This plate serves as both floor and top of a small indoor robot car: two per car, 60,000 a year, with a hole pattern that changes most years. From its centre, x forward, in mm: wheels 65 in diameter and 27 wide turn at (±57.5, ±67.5). Brackets with stems 12 x 3 hook under the plate at x ±37; those at y ±27.9 come up from below, those at y ±49.9 slide in from the side. Encoder discs, 25 x 3, at (±57.5, ±22) dip 1 mm into the lower plate. M3 posts stand at (±97.5, ±50.5) and (0, ±57). M3 screws at (-83, ±22.95) hold a battery holder or a controller, a 19 mm button sits at (97, 0), and leads pass at (-36, ±5). The upper plate carries 10 N in its middle. The car must stay within 290 x 180 mm.

A pattern that changes yearly calls for a process without tooling, so the plate is laser-cut from 3 mm acrylic. One pattern carries the openings for both positions.

The plate is 255 x 150 mm. Its waist narrows to 100 mm beside the wheels, which leaves the tyres, seen from above, 4 mm at their inner faces, 7.5 mm to the side tabs and 2 mm to the swept tips. The side tabs carry the middle posts.

Inner brackets get closed slots of 12.5 x 3.4 mm. The outer ones lie at the edge of the waist, so their slots become open notches. Each disc has a 6 mm wide opening, 1.5 mm clear on each side.

With 10 N in the middle, borne only by the side posts 114 mm apart, the moment is 285 N mm. A strip 35 mm wide and 3 mm thick then sees 5.4 MPa, which is low for acrylic.

The model, in FreeCAD:

```python
"""Deck."""

import FreeCAD as App
import Part
from FreeCAD import Vector

M3_CLEAR = 3.4
SHEET = 3
DECK_L, DECK_W, WAIST_W, SIDE_TAB_W, WELL_END, TIP_R = 255, 150, 100, 35, 92, 1
NOSE_CURVE = [(120, 43), (108, 65.5), (WELL_END, DECK_W / 2)]
AXLE_X = 57.5
CROSS_Y, CROSS_ALONG, CROSS_ACROSS = 22, (20, 6), (7, 14.5)
SIDE_SLOT_Y, SIDE_SLOT = 48, (14, 4)
TIP_SLOT, SLOT_W = ((98.4, 63.5), (112.5, 38)), 4
NOSE_SLOT_X, NOSE_SLOT_L = 115, 65
OPENING_X, OPENING_D = 97, 19.2  # takes a 19 mm panel button
SHORT_SLOT, SHORT_SLOT_X, SHORT_SLOT_Y, SHORT_SLOT_PITCH = (8, 4), 92, 25, 8
MIDDLE_SLOT = (-18, 15)
DECK_HOLE = 3.8
CORNER_POST, SIDE_POST_Y = (97.5, 50.5), 57
TAB_HOLE = (7, 70)
TIP_HOLES = [(107.5, 59.3), (114, 47)]
AXLE_HOLES = [(-AXLE_X, 0), (-AXLE_X, 11), (-AXLE_X, 33), (-53.5, 42.5)]
LEAD_HOLE = (-36, 5)
NOSE_HOLE, EDGE_HOLE = (123, 7), (83.5, 45)
SPARE_HOLE = (AXLE_X, 0)
BRACKET_STEM = 12
BRACKET_PLAY = (0.5, 0.4)
CASE_DEPTH, COVER_DEPTH = 10.3, 8.7
MOUNT_X = 20.5
HOLDER_X = -83
BAY_PITCH = 15.3
SEAM_Y = 38.1
BOX_IN, BOX_OUT = SEAM_Y - COVER_DEPTH, SEAM_Y + CASE_DEPTH
BRACKET_X = AXLE_X - MOUNT_X
BAYS = [BAY_PITCH * k for k in (1.5, 0.5, -0.5, -1.5)]

ORIGIN, X, Z = Vector(0, 0, 0), Vector(1, 0, 0), Vector(0, 0, 1)
CUT_Z, CUT_H = -1, SHEET + 2  # cutters stand out 1 mm on both sides of the sheet


def both(x, y):
    """A place and its twin across the x axis."""
    return [(x, y), (x, -y)] if y else [(x, 0)]


def four(x, y):
    return both(x, y) + both(-x, y)


def rectangles(places, length, width):
    return [Part.makeBox(length, width, CUT_H, Vector(x - length / 2, y - width / 2, CUT_Z)) for x, y in places]


def holes(places, diameter):
    return [Part.makeCylinder(diameter / 2, CUT_H, Vector(x, y, CUT_Z)) for x, y in places]


def slot(start, end):
    """A round-ended slot between two arc centres."""
    a, b = Vector(start[0], start[1], CUT_Z), Vector(end[0], end[1], CUT_Z)
    along = (b - a).normalize() * (SLOT_W / 2)
    across = Vector(-along.y, along.x, 0)
    wire = Part.Wire([
        Part.LineSegment(a + across, b + across).toShape(),
        Part.Arc(b + across, b + along, b - across).toShape(),
        Part.LineSegment(b - across, a - across).toShape(),
        Part.Arc(a - across, a - along, a + across).toShape(),
    ])
    return Part.Face(wire).extrude(Vector(0, 0, CUT_H))


POSTS = four(*CORNER_POST) + both(0, SIDE_POST_Y)
FIXING_HOLES = both(HOLDER_X, BAYS[0])  # for the holder on the upper deck and the controller on the lower one

# Nose, then tangent arcs back to the wheel well
tip_x, tip_y = NOSE_CURVE[0]
nose = Part.Arc(Vector(tip_x, -tip_y, 0), Vector(DECK_L / 2, 0, 0), Vector(tip_x, tip_y, 0)).toShape()
start, heading = Vector(tip_x, tip_y, 0), nose.tangentAt(nose.LastParameter)
curve = []
for x, y in NOSE_CURVE[1:]:
    end = Vector(x, y, 0)
    length = (end - start).Length
    chord = (end - start) * (1 / length)
    middle = start + (heading + chord) * (length / 2 / (1 + heading.dot(chord)))
    arc = Part.Arc(start, middle, end).toShape()
    curve.append(arc)
    start, heading = end, arc.tangentAt(arc.LastParameter)

# One half, in order around the outline, then turned to make the other
side = Part.makePolygon([Vector(x, y, 0) for x, y in [
    (WELL_END, DECK_W / 2),
    (WELL_END, WAIST_W / 2),
    (SIDE_TAB_W / 2, WAIST_W / 2),
    (SIDE_TAB_W / 2, DECK_W / 2),
    (-SIDE_TAB_W / 2, DECK_W / 2),
    (-SIDE_TAB_W / 2, WAIST_W / 2),
    (-WELL_END, WAIST_W / 2),
    (-WELL_END, DECK_W / 2),
]]).Edges
half = [nose] + curve + side + [e.mirror(ORIGIN, X) for e in reversed(curve)]
plan = Part.Wire(half + [e.rotated(ORIGIN, Z, 180) for e in half])
deck = Part.Face(plan).extrude(Vector(0, 0, SHEET))

corners = [
    e for e in deck.Edges
    if abs(e.CenterOfMass.z - SHEET / 2) < 0.01 and abs(abs(e.CenterOfMass.y) - DECK_W / 2) < 0.01
]
deck = deck.makeFillet(TIP_R, corners)

cutters = rectangles(
    four(BRACKET_X, BOX_IN - SHEET / 2) + four(BRACKET_X, BOX_OUT + SHEET / 2),
    BRACKET_STEM + BRACKET_PLAY[0],
    SHEET + BRACKET_PLAY[1],
)
cutters += rectangles(four(AXLE_X, CROSS_Y), *CROSS_ALONG)
cutters += rectangles(four(AXLE_X, CROSS_Y), *CROSS_ACROSS)
for k in (-1, 0, 1):
    cutters += rectangles(four(SHORT_SLOT_X, SHORT_SLOT_Y + k * SHORT_SLOT_PITCH), *SHORT_SLOT)
cutters += [slot(a, b) for a, b in zip(four(*TIP_SLOT[0]), four(*TIP_SLOT[1]))]
nose_slot_y = (NOSE_SLOT_L - SLOT_W) / 2
cutters += [slot((x, -nose_slot_y), (x, nose_slot_y)) for x in (NOSE_SLOT_X, -NOSE_SLOT_X)]
cutters += holes(four(OPENING_X, 0), OPENING_D)
cutters += rectangles(both(0, SIDE_SLOT_Y), *SIDE_SLOT)
cutters += rectangles(both(*MIDDLE_SLOT), *SHORT_SLOT)
cutters += holes(
    POSTS + four(*TAB_HOLE) + both(*EDGE_HOLE) + both(*LEAD_HOLE) + [p for hole in AXLE_HOLES for p in both(*hole)],
    DECK_HOLE,
)
cutters += holes(
    [p for hole in TIP_HOLES + [NOSE_HOLE] for p in four(*hole)] + [SPARE_HOLE] + FIXING_HOLES,
    M3_CLEAR,
)

result = deck.cut(cutters)
Part.show(result)
```
